A plastic hood roofs a cart's cabinet and meets the side shells along a sloping seam. One bracket on each side ties the hood to the steel deck. It also backs the shell's edge, and keeps liquid that enters the seam away from the electronics.

Datum for the right side: x from the cart's centre, y along the seam, z square to the seam.
- Hood's inner face: x = 133.6 at z = 0, leaning inward 3° upward. Glue to it.
- Shell's inner face: x = 134, below z = 0.
- Deck's edge: x = 111, with M4 threads at (y, z) = (−68.8, −23.3) and (68.6, −50.3).
- Electronics trays end at x = 102.
- A leaning hand puts 100 N on each side.
- The left side is the same, mirrored. 240 a year.

The hood's face and the deck's edge are about 23 mm apart, so the bracket is a Z: one leg up the hood, a ledge inward, one leg down over the deck's edge. It is laser-cut from 3 mm 5052, which takes an inside bend of 3 mm, and bent twice.

The upper leg leans 3° with the hood and reaches 25 mm above the seam for glue. It continues straight about 6 mm below, within 0.4 mm of the shell, so the shell's edge can't be pushed in. Liquid from the seam stays outside the bracket and drips from the ledge or the lower leg, at least 9 mm clear of the trays.

At 190 mm long, the ledge sees 100 N × 20 mm / 285 mm³ = 7 MPa.

The deck's threads lie at different heights because the seam slopes. I cut four holes, two for each side, so one bracket turned end for end serves left and right.

The part in build123d (millimetres):

```python
"""Hood bracket. Glued into the hood. It backs the shell's edge, and leads what comes through the seam down outside the trays"""

import math
from collections import namedtuple
from build123d import *

SHEET_WALL, DRAFT = 3, 3  # of the formed covers
DECK_T = 12
DECK_Z = 740
DECK_W = 222
CABINET_X = 137
HOOD_SEAM = (-140, 744), (160, 803)
HOOD_TABS = (-70, 70)
BRACKET_L, BRACKET_H, BRACKET_LAP, LAP_GAP = 190, (-60, 25), 6, 0.4  # the hood's brackets reach down behind the shells
LUG_T = 3
PITCH = {2: 0.4, 2.5: 0.45, 3: 0.5, 4: 0.7, 5: 0.8, 6: 1, 8: 1.25, 10: 1.5, 12: 1.75, 16: 1, 19: 1, 22: 1}
CLEAR = {2: 2.4, 2.5: 2.9, 3: 3.4, 4: 4.5, 5: 5.5, 6: 6.6, 8: 9, 10: 11}
REAM_ROOM = 0.5  # how much deeper a blind hole is drilled than reamed
UP = Vector(0, 0, 1)
Drilled = namedtuple("Drilled", "at way d depth thread through sink counter reamed", defaults=(0, True, 0, None, False))


def plain(points, way, d, depth, **words):
    return [Drilled(Vector(p), Vector(way), d, depth, **words) for p in points]


def clear(points, way, m, depth, **words):
    return plain(points, way, CLEAR[m], depth, **words)


def cutters(holes):
    """What the drills take away. Threads are plain, at the major diameter."""
    solids = []
    for h in holes:
        end = h.depth + 0.3 * h.through
        if h.thread and not h.through:
            side = [(h.d / 2, h.thread), ((h.d - PITCH[h.d]) / 2, h.thread), ((h.d - PITCH[h.d]) / 2, end)]
        elif h.reamed and not h.through:
            side = [(h.d / 2, end), (h.d / 2 - 0.1, end), (h.d / 2 - 0.1, end + REAM_ROOM)]
            end += REAM_ROOM
        else:
            side = [(h.d / 2, end)]
        if h.sink:
            side = [(h.sink / 2 + 1, -1), (h.d / 2, (h.sink - h.d) / 2), *side]
        elif h.counter:
            side = [(h.counter[0] / 2, -0.3), (h.counter[0] / 2, h.counter[1]), (h.d / 2, h.counter[1]), *side]
        else:
            side = [(h.d / 2, -0.3), *side]
        outline = Wire.make_polygon([(r, 0, z) for r, z in [(0, side[0][1]), *side, (0, end)]])
        solids.append(Solid.revolve(Face(outline), 360, Axis.Z).moved(Location(Plane(h.at, z_dir=h.way))))
    return solids


def rounded(corners, grow=0):
    """A flat outline through corners (x, y) or (x, y, radius), grown all round."""
    points, count = [Vector(*c[:2]) for c in corners], len(corners)
    hand = math.copysign(1, sum(points[k - 1].cross(points[k]).Z for k in range(count)))
    bends = []
    for k, (p, corner) in enumerate(zip(points, corners)):
        a, b = (p - points[k - 1]).normalized(), (points[(k + 1) % count] - p).normalized()
        p += (a + b).cross(UP) * hand * grow / (1 + a.dot(b))
        r = max(corner[2] + grow * math.copysign(1, hand * a.cross(b).Z), 0) if corner[2:] else 0
        half = math.radians(a.get_angle(b)) / 2
        bends.append((p - a * r * math.tan(half), p + (b - a).normalized() * r * (1 / math.cos(half) - 1), p + b * r * math.tan(half)) if r else (p, p, p))
    edges = []
    for k, (start, middle, end) in enumerate(bends):
        edges += [Edge.make_line(bends[k - 1][2], start)] if (start - bends[k - 1][2]).length > 1e-6 else []
        edges += [Edge.make_three_point_arc(start, middle, end)] if start != end else []
    face = Face(Wire(edges))
    return face if face.normal_at().Z > 0 else -face


def tab_spots(s, ys, out=0):
    return [Vector(s * (DECK_W / 2 + out), y, DECK_Z - DECK_T / 2) for y in ys]


def side_plane(start, end, inset=0):
    """Through a line of the side view: its x is the cart's, its y runs from start to end."""
    normal = Vector(1, 0, 0).cross(Vector(0, *end[:2]) - Vector(0, *start[:2])).normalized()
    return Plane(Vector(0, *start[:2]) - normal * inset, x_dir=(1, 0, 0), z_dir=normal)


def over(plane, y):
    """The plane's point that lies at the cart's y."""
    return plane.origin + plane.y_dir * (y - plane.origin.Y) / plane.y_dir.Y


SEAM_PLANE = side_plane(*HOOD_SEAM)
BRACKET_PLANE = Plane(over(SEAM_PLANE, sum(HOOD_TABS) / 2 - 7), x_dir=(1, 0, 0), z_dir=SEAM_PLANE.z_dir)


def bracket_line():
    """Corners (x, z) of the face that lies on the hood and looks away from the deck."""
    (low, high), lean, x = BRACKET_H, math.tan(math.radians(DRAFT)), SHELL_INSIDE - LAP_GAP
    ledge = -BRACKET_LAP - 2 * LUG_T
    return [(x - high * lean, high), (x - ledge * lean, ledge), (DECK_W / 2 + LUG_T, ledge), (DECK_W / 2 + LUG_T, low)]


def bracket_holes():
    """Two for each side that it may serve."""
    spots = [BRACKET_PLANE.to_local_coords(at) for at in tab_spots(1, HOOD_TABS)]
    return clear([(at.X, s * at.Y, at.Z) for at in spots for s in (1, -1)], (1, 0, 0), 4, LUG_T)


SHELL_INSIDE = CABINET_X - SHEET_WALL

top, heel, knee, foot = (Vector(*p) for p in bracket_line())
inward = Vector(-LUG_T, 0).rotate(Axis.Z, DRAFT)
inside = heel + Vector(-LUG_T / math.tan(math.radians(45 - DRAFT / 2)), LUG_T)
corners = [(top, 0), (heel, 2 * LUG_T), (knee, LUG_T), (foot, 0), (foot + Vector(-LUG_T, 0), 0), (knee + Vector(-LUG_T, LUG_T), 2 * LUG_T), (inside, LUG_T), (top + inward, 0)]
with BuildPart() as part:
    extrude(Plane.XZ * rounded([(p.X, p.Y, r) if r else (p.X, p.Y) for p, r in corners]), BRACKET_L / 2, both=True)
    add(cutters(bracket_holes()), mode=Mode.SUBTRACT)

result = part.part
```
